An end plate that carries a belt's idler or drive, and an end stop, has to stand 68 mm off the end of a granite slab. The slab offers two M8 threads, 84 mm apart on a level line; take their midpoint as the datum. Solid stone reaches 25 mm above it, 23 mm below it and 67 mm to the belt's side. The belt pulls the plate toward the stone with up to 300 N, 83 mm to the side of the datum. The stop pushes it away with up to 200 N, 116 mm above. Two go into each machine, which makes 600 a year.

This is a distance piece that must not rock, so I want as much bearing face as the stone allows. A section of 120 x 40 mm, with its corners rounded to 4 mm, stays at least 3 mm inside the stone's edges all round.

I saw it from 6061 flat bar and face both ends to 68 mm; those two faces set the plate square. Two 9 mm holes run through for long M8 screws, which clamp plate, spacer and stone together, so the spacer needs no threads.

The stop's push is the harder case. 200 N at 116 mm is 23 N m, and the screws hold it over the 20 mm to the lower edge: 1160 N, plus the push itself, or about 680 N a screw. The belt's 25 N m acts across the 84 mm pitch and adds only some 300 N. Both are far below what an M8 is tightened to.

The model, in CadQuery:

```python
"""Channel spacer."""

import cadquery as cq

TABLE_L = 1470
CHANNEL_X = 803
SPACER_W = 120
SPACER_H = 40
SPACER_PITCH = 84
CLEARANCE = {3: 3.4, 4: 4.5, 5: 5.5, 6: 6.6, 8: 9}


result = (
    cq.Workplane("XY")
    .rect(SPACER_W, SPACER_H)
    .extrude(CHANNEL_X - TABLE_L / 2)
    .edges("|Z")
    .fillet(4)
    .faces(">Z")
    .workplane(origin=(0, 0, 0))
    .rarray(SPACER_PITCH, 1, 2, 1)
    .hole(CLEARANCE[8])
)
```
